Please design the floor of a small four-rotor aircraft. Datum is the craft's centre, nose toward −y, sizes in mm.

Four arms, 11 wide, lie on it and run out at 38° to the x axis. A clamp plate above them reaches 34 from the centre along each arm. M3 bolts pass at (±15.25, ±15.25) and (±15.5, ±24). M3 standoffs stand at (±12, −85), (±15.5, −31.5) and (±16, 84). A video transmitter takes M2 screws at (±10, 55) and (±10, 75). Two upright camera plates have tabs 8 long and 2 thick, centred at (±10.5, −68.5). A 12.5 diameter capacitor lies along y and is tied down at y = 39.5 with a 2.5 x 1 cable tie. A radio receiver is stuck on at y = −47.

A 150 N upward knock at a motor, 112.5 out, is the worst load. We have no carbon laminate. 1,500 a year.

The plate ties arms, standoffs and electronics together, and radios lie directly on it. I choose phenolic laminate, 2.5 mm thick: it insulates, doesn't screen the aerials, and weighs about half as much as aluminium. It is drilled and routed from sheet.

The outline follows its neighbours. Ears beside the centre back the arms as far out as the clamp does, so a knock at a motor is held from both faces. Behind and ahead of them the plate narrows to a spine, widening again at the tail standoffs.

M3 holes are 3.2 mm and M2 holes 2.2 mm. The camera plates' slots are 2.2 mm wide with round ends, long enough to leave the tabs' square corners 0.1 mm at each end. Two slots, 13.5 mm apart, take the tie close round the capacitor. A 12 mm centre hole and four rounded windows lighten the spine.

The part in CadQuery (millimetres):

```python
"""Bottom plate."""

import math
import cadquery as cq

BOTTOM_T = 2.5
M2_CLEAR = 2.2
M3_CLEAR = 3.2
INSIDE_R = 1.1  # end radius of the tie slots
NOSE_POST, FRONT_POST, TAIL_POST = (12, -85), (15.5, -31.5), (16, 84)
ROOT_BOLT = (15.5, 24)  # the outer bolts through the arms
STACK_PITCH = 30.5  # standard 30.5 x 30.5 M3 board pattern
CENTRE_HOLE = 12
BOTTOM_HALF = [(0, -83.5, 3), (11.5, -89, 2), (15.8, -86.5, 2), (15.8, -77, 4), (19, -71, 6), (19, -28.3, 1.5), (22.5, -28.3, 2), (28.5, -19, 2), (20, -9, 10),
               (20, 9, 10), (28.5, 19, 2), (22.5, 28.3, 2), (17.5, 28.3, 2), (17.5, 73, 8), (20, 79, 4), (20, 88, 4)]
BOTTOM_VENTS = [(0, -62, 12, 8), (-11.5, -48, 4, 18), (11.5, -48, 4, 18), (0, 65, 11, 18)]  # centre, width, length
CAMERA_Y = -70.5
CAMERA_W = 19
CHEEK_T = 2
TAB_L = 8
TAB_Y = CAMERA_Y + 2
TAB_PLAY = 0.2
CAPACITOR_D = 12.5
CAPACITOR_L = 20
CAPACITOR_Y = 29.5
VTX_Y = 65
VTX_PITCH = 20
TIE_W = 2.5
TIE_T = 1


def outline(corners, thickness):
    """A plate from corners (x, y, radius)."""
    body = cq.Workplane("XY").polyline([c[:2] for c in corners]).close().extrude(thickness)
    for x, y, radius in corners:
        corner = cq.selectors.NearestToPointSelector((x, y, thickness / 2))
        body = body.edges("|Z").edges(corner).fillet(radius)
    return body


def both_sides(half):
    return half + [(-c[0], *c[1:]) for c in half[::-1] if c[0]]


def pair(x, y):
    return [(x, y), (-x, y)]


def four(x, y):
    return pair(x, -y) + pair(x, y)


STACK_BOLTS = four(STACK_PITCH / 2, STACK_PITCH / 2)
ROOT_BOLTS = four(*ROOT_BOLT)
LONG_POSTS = pair(*NOSE_POST) + pair(*FRONT_POST) + pair(*TAIL_POST)
VTX_SCREWS = [(x, VTX_Y + y) for x, y in four(VTX_PITCH / 2, VTX_PITCH / 2)]
CHEEK_SLOTS = pair((CAMERA_W + CHEEK_T) / 2, TAB_Y)
TAB_SLOT = TAB_L + TAB_PLAY - math.sqrt((CHEEK_T + TAB_PLAY) ** 2 - CHEEK_T ** 2)  # the tab's corners stop in the round ends
CAPACITOR_TIE_Y = CAPACITOR_Y + CAPACITOR_L / 2

plate = outline(both_sides(BOTTOM_HALF), BOTTOM_T)
for x, y, width, length in BOTTOM_VENTS:
    vent = (
        cq.Workplane("XY")
        .box(width, length, BOTTOM_T, centered=(True, True, False))
        .edges("|Z")
        .fillet(1.8)
    )
    plate = plate.cut(vent.translate((x, y, 0)))

plate = (
    plate.faces(">Z")
    .workplane(origin=(0, 0, 0))
    .pushPoints([(0, 0)])
    .hole(CENTRE_HOLE)
    .pushPoints(CHEEK_SLOTS)
    .slot2D(TAB_SLOT + CHEEK_T + TAB_PLAY, CHEEK_T + TAB_PLAY, 90)
    .cutThruAll()
    .pushPoints(pair((CAPACITOR_D + TIE_T) / 2, CAPACITOR_TIE_Y))
    .slot2D(TIE_W + 2 * INSIDE_R, 2 * INSIDE_R, 90)
    .cutThruAll()
    .pushPoints(LONG_POSTS + STACK_BOLTS + ROOT_BOLTS)
    .hole(M3_CLEAR)
    .pushPoints(VTX_SCREWS)
    .hole(M2_CLEAR)
)

result = plate
```
